This housing holds one wheel's motor and gears in a toy robot. The same piece, turned over, serves the other side, so 400,000 are needed a year. Take the axle as origin and distances outward from the robot's middle. Ahead and up are meant along the gearbox, which sits 5° nose up in the chassis. The motor's face lies at 13.75 mm, 13 mm ahead and 7.6 mm up, with a 6.15 mm nose and two 1.6 mm holes 6.2 mm either side. The other side's motor lies 7.6 mm down; its 10 mm tail boss ends at 13.55 mm, its shaft at 14.85 mm. The 16.7 mm gears run on the axle and a 2 mm pin 10.2 mm ahead and 2.5 mm down. The first, on the pin, spans 15.45 to 17.65 mm; the second starts at 18.1 mm, the 2 mm axle at 12.55 mm. A cover closes it at 27.25 mm, and the chassis holds it 5.5 mm behind and 10 mm below the axle.

The motor's nose and the inner ends of pin and axle sit in one ABS moulding, so the distances between them don't depend on assembly. The 1.5 mm floor takes the motor's nose in a light press fit, with two pegs in its face holes against turning. A ring on the back holds the other motor's tail, so two cases back to back carry both motors.

The walls follow the gears with 0.4 mm of room at the floor and 0.6 mm at the rim, and taper from 1.4 mm at the floor to 1.0 mm at the rim so that the piece leaves the mould.

The pin is pressed into the floor. The axle turns in a 2.1 mm bore through a boss, which also spaces the second gear. The first gear's tips come within 10.5 − 8.35 = 2.15 mm of the axle's centre, exactly the boss's radius, so the boss is cut open on that side.

Fixing bosses stand both 10 mm above and 10 mm below the axle. Turned over, the case still has one at the chassis' hole.

The part in build123d (millimetres):

```python
"""Wheel gear case. The origin is on the axle at the robot's middle; x runs back, y up and z outward."""

import math
from build123d import *

WALL = 1.5
CORE_DRAFT = 0.6
PILOT = 1.8
BOSS = 4.8
GRIP = 0.04
PIN_GRIP = 0.03
MODULE, PINION_TEETH, WHEEL_TEETH, WAIST_TEETH = 0.5, 10, 32, 48
SHIFT = 0.3
GEAR_STEP = 2.65
GEAR_PLAY = 0.2
PIN_D = 2
GEAR_BORE = 2.1
MESH = MODULE * (PINION_TEETH + WHEEL_TEETH) / 2
MOTOR_NOSE_D = 6.15
MOTOR_TAIL_D = 10
MOTOR_HOLE_X = 6.2
WHEEL_MOTOR, CASE_FACE, CASE_RIM, CASE_WALL = (-13, 7.6), 13.75, 27.25, 1.35
CASE_SCREWS, CASE_MOUNTS = [(-20.3, 2.8), (-4.5, 10.4)], [(5.5, 10), (5.5, -10)]
AXLE_START = 12.55


def tan(angle):
    return math.tan(math.radians(angle))


def polar(r, angle, about=(0, 0)):
    return (about[0] + r * math.cos(math.radians(angle)), about[1] + r * math.sin(math.radians(angle)))


def bearing(a, b):
    return math.degrees(math.atan2(b[1] - a[1], b[0] - a[0]))


def meeting(a, ra, b, rb):
    """The centre that lies ra from a and rb from b, left of the line from a to b."""
    d = math.dist(a, b)
    return polar(ra, bearing(a, b) + math.degrees(math.acos((ra * ra + d * d - rb * rb) / (2 * ra * d))), a)


def top(z):
    return Plane.XY.offset(z)


def oblong(u0, u1, v0, v1, r=0):
    return [(u0, v0, r), (u1, v0, r), (u1, v1, r), (u0, v1, r)]


def sketch(plane, corners, inset=0):
    """An outline of corners (u, v) or (u, v, radius), drawn inset inside its lines."""
    points = [Vector(c[0], c[1]) for c in corners]
    turn = math.copysign(1, sum(a.cross(b).Z for a, b in zip(points, points[1:] + points[:1])))
    runs = []
    for k, corner in enumerate(corners):
        u, v = (points[k] - points[k - 1]).normalized(), (points[(k + 1) % len(points)] - points[k]).normalized()
        at = points[k] + Vector(-u.Y - v.Y, u.X + v.X) * (turn * inset / (1 + u.dot(v)))
        if len(corner) > 2 and corner[2]:
            r, half = max(corner[2] - inset * math.copysign(1, turn * u.cross(v).Z), 0.25), math.acos(u.dot(v)) / 2
            runs.append((at - u * r * math.tan(half), at + (v - u).normalized() * r * (1 / math.cos(half) - 1), at + v * r * math.tan(half)))
        else:
            runs.append((at,))
    edges = []
    for run, following in zip(runs, runs[1:] + runs[:1]):
        edges += [Edge.make_three_point_arc(*run)] if len(run) > 1 else []
        edges.append(Edge.make_line(run[-1], following[0]))
    return plane * Face(Wire(edges))


def pad(plane, corners, height, draft=0, inset=0, mode=Mode.ADD):
    """An outline extruded from its plane, narrowing by draft."""
    if not draft:
        return extrude(sketch(plane, corners, inset), height, dir=plane.z_dir, mode=mode)
    return loft([sketch(plane, corners, inset), sketch(plane.offset(height), corners, inset + abs(height) * tan(draft))], ruled=True, mode=mode)


def pocket(plane, corners, depth, draft=0, inset=0):
    return pad(plane, corners, depth, draft, inset, Mode.SUBTRACT)


def bosses(plane, spots, d, height, draft=0, mode=Mode.ADD):
    """Round bosses of diameter d on their plane, narrowing by draft."""
    seats = [Plane(plane.from_local_coords(tuple(s)), plane.x_dir, plane.z_dir * math.copysign(1, height)) for s in spots]
    rounds = [Solid.make_cone(d / 2, d / 2 - abs(height) * tan(draft), abs(height), s) if draft else Solid.make_cylinder(d / 2, abs(height), s) for s in seats]
    return add(rounds, mode=mode)


def holes(plane, spots, d, depth, draft=0):
    return bosses(plane, spots, d, depth, draft, Mode.SUBTRACT)


def pilots(plane, spots, depth):
    """Cored holes for the tapping screws."""
    return holes(plane, spots, PILOT + 0.1, depth, CORE_DRAFT)


ORIGIN = [(0, 0)]
WHEEL_PIN = meeting((0, 0), MESH, WHEEL_MOTOR, MESH)
OTHER_MOTOR = (WHEEL_MOTOR[0], -WHEEL_MOTOR[1])
WHEEL_GEARS = [CASE_FACE + WALL + GEAR_PLAY + k * GEAR_STEP for k in range(4)]
GEAR_ROOM, PINION_ROOM, WAIST_ROOM = (MODULE * (n + 2 + 2 * x) + 0.9 for n, x in ((WHEEL_TEETH, -SHIFT), (PINION_TEETH, SHIFT), (WAIST_TEETH, -SHIFT)))
WHEEL_LOBES = [((0, 0), GEAR_ROOM), (WHEEL_PIN, GEAR_ROOM), (WHEEL_MOTOR, PINION_ROOM)]


def case_outline(z, height, lobes, screws, draft=0):
    """Walls round the gears, and the screw bosses."""
    for at, room in lobes:
        bosses(top(z), [at], room + 2 * CASE_WALL, height, draft)
    bosses(top(z), screws, BOSS, height, draft)


def motor_seat(z, at):
    """A hole for the motor's nose and two pegs that enter its face."""
    holes(top(z), [at], MOTOR_NOSE_D - GRIP, WALL)
    bosses(top(z), [(at[0] + s * MOTOR_HOLE_X, at[1]) for s in (1, -1)], 1.5, -1.2)


floor = CASE_FACE + WALL
with BuildPart() as case:
    case_outline(CASE_FACE, CASE_RIM - CASE_FACE, WHEEL_LOBES, CASE_SCREWS + CASE_MOUNTS, 0.8)
    pad(top(CASE_FACE), oblong(-23, -5.5, -13.9, 13.9, 7), WALL)
    for at, room in WHEEL_LOBES:
        holes(top(floor), [at], room - 0.1, CASE_RIM - floor, -0.8)
    bosses(top(floor), ORIGIN, 4.3, WHEEL_GEARS[1] - GEAR_PLAY - floor)  # spaces the second gear, and is open toward the first
    pocket(top(floor).rotated((0, 0, bearing((0, 0), WHEEL_PIN))), oblong(0.5, 3, -3, 3), 3)
    bosses(top(CASE_FACE), ORIGIN, 4.4, AXLE_START - 1 - CASE_FACE)
    bosses(top(CASE_FACE), [OTHER_MOTOR], MOTOR_TAIL_D + 2.3, -1.7)
    holes(top(CASE_FACE), [OTHER_MOTOR], MOTOR_TAIL_D + 0.1, -1.7)
    holes(top(CASE_FACE), [OTHER_MOTOR], PIN_D + 1, WALL)  # for the end of the other motor's shaft
    motor_seat(CASE_FACE, WHEEL_MOTOR)
    holes(top(AXLE_START - 0.2), ORIGIN, GEAR_BORE, 8)
    holes(top(CASE_FACE), [WHEEL_PIN], PIN_D - PIN_GRIP, WALL)  # the ring for the other motor's tail backs this pin
    pilots(top(CASE_RIM), CASE_SCREWS + CASE_MOUNTS, floor - CASE_RIM)

result = case.part
```
